The lifting fork of a toy robot hangs from two brackets on its nose. Design the left one.

In mm: (x rearward, y up) from the floor under the axle, z out from the mid-plane.

- Chassis face at z 24, with ribbed posts 4 across and 4 long at (−27, 76) and (−33.5, 47). Ahead of x −31 the chassis ends at y 60, and the space above is free behind z 24 too. Fit by hand, without screws.
- Upper shaft at (−38, 96) turns in an 8.4 bush from z 14.8 to 20. A lever's hub ends at z 14.6.
- Lower link: inner face at z 28, 9 wide, 48.5 long. It pivots at (−38, 66) on a 3.6 pin that the bracket must grip.
- Both links hang 44° below level when the fork is down; the lower one must stop there.
- Fork and load weigh 0.74 N at the links' ends, shared with the right bracket.
- 100,000 a year.

The two pivots lie at different depths: the upper bush is inboard and the lower link outboard. I join them in one ABS moulding, with a flat plate on the chassis and a step in to a cheek for the upper shaft. The step leans slightly, so that a two-plate mould releases it.

Two 3.94 mm sockets press onto the ribbed posts. The cheek is 5 mm thick and gives the bush an 8.6 mm bore. Its inner face, at z 14.8, leaves the lever 0.2 mm of end float.

The lower pin is gripped for 2.5 mm, and another 2.9 mm of bore guides it, in a boss that runs through the plate.

A 4 mm peg under the lower link stops the fork, 12 mm along the link from its pivot. With the whole weight on one side it takes 0.74 × 48.5 × cos 44° / 12 = 2.2 N. Pockets in the plate save plastic between the seats.

The part in FreeCAD (millimetres):

```python
"""Nose bracket left."""

import math
import FreeCAD as App
import Part
from FreeCAD import Vector


def polar(radius, angle, about=(0, 0)):
    return about[0] + radius * math.cos(math.radians(angle)), about[1] + radius * math.sin(math.radians(angle))


def bearing(a, b):
    return math.degrees(math.atan2(b[1] - a[1], b[0] - a[0]))


def turned(point, angle, about=(0, 0)):
    return polar(math.dist(about, point), bearing(about, point) + angle, about)


WALL, RIB = 1.6, 1.2
DRAFT, FINE = 1, 0.6  # degrees: open walls; deep walls, ribs and bores
PLAY, GAP, TIGHT, LEAD, GRIP = 0.2, 0.2, 0.06, 0.3, 2.5  # running fit, end float, press fit, lead-in, a press fit's straight land
CRUSH, CRUSH_D = 0.07, 0.6  # crush ribs bring a press fit to 0.2, twice what a moulding strays
POST_D, POST_BOSS = 4, 7  # the kit's plug-on posts
HALF = 24
BRACKET_POSTS = [(-27, 76), (-33.5, 47)]
UPPER = (-38, 96)
LOWER = (-38, 66)
LINK_W = 9
LINK_IN = 28
DROOP = 44
BUSH_D = 8.4
CHEEK_IN = 14.8
CHEEK_OUT = 19.8
PIVOT_D = 3.6
FORK_STOP = turned((LOWER[0] - 12, LOWER[1] - LINK_W / 2 - POST_D / 2), DROOP, LOWER)


def disc(at, d, z0, z1, lean=DRAFT):
    """A round prism, d at z0; it narrows towards z1 by the draft."""
    base, way, height = Vector(at[0], at[1], z0), Vector(0, 0, z1 - z0), abs(z1 - z0)
    if lean:
        return Part.makeCone(d / 2, d / 2 - height * math.tan(math.radians(lean)), height, base, way)
    return Part.makeCylinder(d / 2, height, base, way)


def oblong(x0, x1, y0, y1):
    return [(x0, y0), (x1, y0), (x1, y1), (x0, y1)]


def inset(points, by=WALL):
    """The counterclockwise outline moved inwards, with sharp corners."""
    moved = []
    for i, (x, y) in enumerate(points):
        before, after = points[i - 1], points[(i + 1) % len(points)]
        a = Vector(before[1] - y, x - before[0], 0).normalize()
        b = Vector(y - after[1], after[0] - x, 0).normalize()
        shift = (a + b) * (by / (1 + a.dot(b)))
        moved.append((x + shift.x, y + shift.y))
    return moved


def loop(points, z):
    return Part.makePolygon([Vector(x, y, z) for x, y in [*points, points[0]]])


def prism(points, z0, z1, lean=DRAFT):
    """The outline at z0, drawn to z1; it narrows on the way by the draft."""
    if not lean:
        return Part.Face(loop(points, z0)).extrude(Vector(0, 0, z1 - z0))
    by = abs(z1 - z0) * math.tan(math.radians(lean))
    return Part.makeLoft([loop(points, z0), loop(inset(points, by), z1)], True, True)


def rounded(x0, x1, y0, y1, r, z):
    """A rectangular wire with round corners."""
    corners = [((x1 - r, y0 + r), -90), ((x1 - r, y1 - r), 0), ((x0 + r, y1 - r), 90), ((x0 + r, y0 + r), 180)]
    arcs = [[Vector(*polar(r, start + a, centre), z) for a in (0, 45, 90)] for centre, start in corners]
    edges = []
    for i, arc in enumerate(arcs):
        edges.append(Part.Arc(*arc).toShape())
        edges.append(Part.LineSegment(arc[2], arcs[(i + 1) % 4][0]).toShape())
    return Part.Wire(edges)


def pin(at, d, z0, z1, lean=0):
    """A round pin with a lead-in at its tip, z1."""
    body = disc(at, d, z0, z1, lean)
    return body.makeChamfer(LEAD, [e for e in body.Edges if abs(e.CenterOfMass.z - z1) < 0.01])


def waist(d, run):
    """What the draft leaves of a diameter after this length."""
    return d - 2 * abs(run) * math.tan(math.radians(FINE))


def bore(at, d, z0, z1):
    """A drafted hole that is d at its narrow end, z1."""
    return disc(at, 2 * d - waist(d, z1 - z0), z0, z1, FINE)


def crush_ribs(at, d, z0, z1, proud=CRUSH):
    """Three ribs along a round hole."""
    reach = d / 2 + CRUSH_D / 2 - proud
    return [disc(polar(reach, angle, at), CRUSH_D, z0, z1, 0) for angle in (0, 120, 240)]


def socket(at, d, z0, z1, lean=FINE):
    land = z0 + math.copysign(GRIP, z1 - z0)
    return [disc(at, d, z0, land, 0), disc(at, d, land, z1, lean)]


def grip(at, d, z0, z1):
    """A ribbed hole that a plain pin is pressed into."""
    return disc(at, d, z0, z1, 0).cut(crush_ribs(at, d, z0, z1))


face = LINK_IN - GAP
plate = [(-37.5, 42), (-30, 42), (-30, 81), (-45, 81), (-48, 77), (-48, 52)]
cheek = [(-44, 81.2), (-33, 81.2), (UPPER[0] + 6, UPPER[1]), (UPPER[0] - 6, UPPER[1])]

bracket = prism(plate, HALF, face - 0.6).fuse(disc(BRACKET_POSTS[0], POST_BOSS + 0.6, HALF, face - 0.6))
recess = prism(inset(plate), HALF, HALF + 1.6, 0)
recess = recess.cut([disc(at, 7.4, HALF - 1, HALF + 3, 0) for at in (*BRACKET_POSTS, LOWER)])
bracket = bracket.cut(recess)

pads = []
for x in (-45.6, -42.8):  # ribs behind the front edge
    pads.append(prism(oblong(x - RIB / 2, x + RIB / 2, 69, 78), HALF + 1.6, HALF - 2))
pads.append(prism(cheek, CHEEK_IN, CHEEK_OUT))
pads.append(disc(UPPER, 12.2, CHEEK_IN, CHEEK_OUT))
step = Part.Face(loop(oblong(-43.8, -33.2, 80, 82), CHEEK_IN))
pads.append(step.extrude(Vector(0, -0.03, 1).normalize() * (face - 0.6 - CHEEK_IN)))  # the step leans for its draft

# block with round corners and a 1 mm chamfer round its top
sections = []
for z, chamfer in ((HALF + 2, 0), (30, 0), (31, 1)):
    by = (z - chamfer * 0 - HALF - 2) * math.tan(math.radians(DRAFT)) + chamfer
    sections.append(rounded(-37 + by, -30.2 - by, 42.2 + by, 52 - by, 1.5 - by, z))
pads.append(Part.makeLoft(sections, True, True))

pads.append(disc(LOWER, 7, HALF + 1, face))
pads.append(disc(LOWER, 7, HALF, face - 5.4))
pads.append(pin(FORK_STOP, POST_D + 0.05, HALF + 2, LINK_IN + 3.5, FINE))  # the lower link rests on it
bracket = bracket.multiFuse(pads).removeSplitter()

pockets = [
    prism(oblong(-42.2, -34.8, 83, 89), CHEEK_IN, CHEEK_OUT - WALL),
    disc(UPPER, BUSH_D + PLAY, CHEEK_OUT, CHEEK_IN, FINE),
    grip(LOWER, PIVOT_D - TIGHT, face, face - GRIP),
    bore(LOWER, PIVOT_D + 0.04, face - 5.4, face - GRIP),
]
for at in BRACKET_POSTS:
    pockets += socket(at, POST_D - TIGHT, HALF, HALF + 5.4)
for pocket in pockets:
    bracket = bracket.cut(pocket)

result = bracket.removeSplitter()
Part.show(result)
```
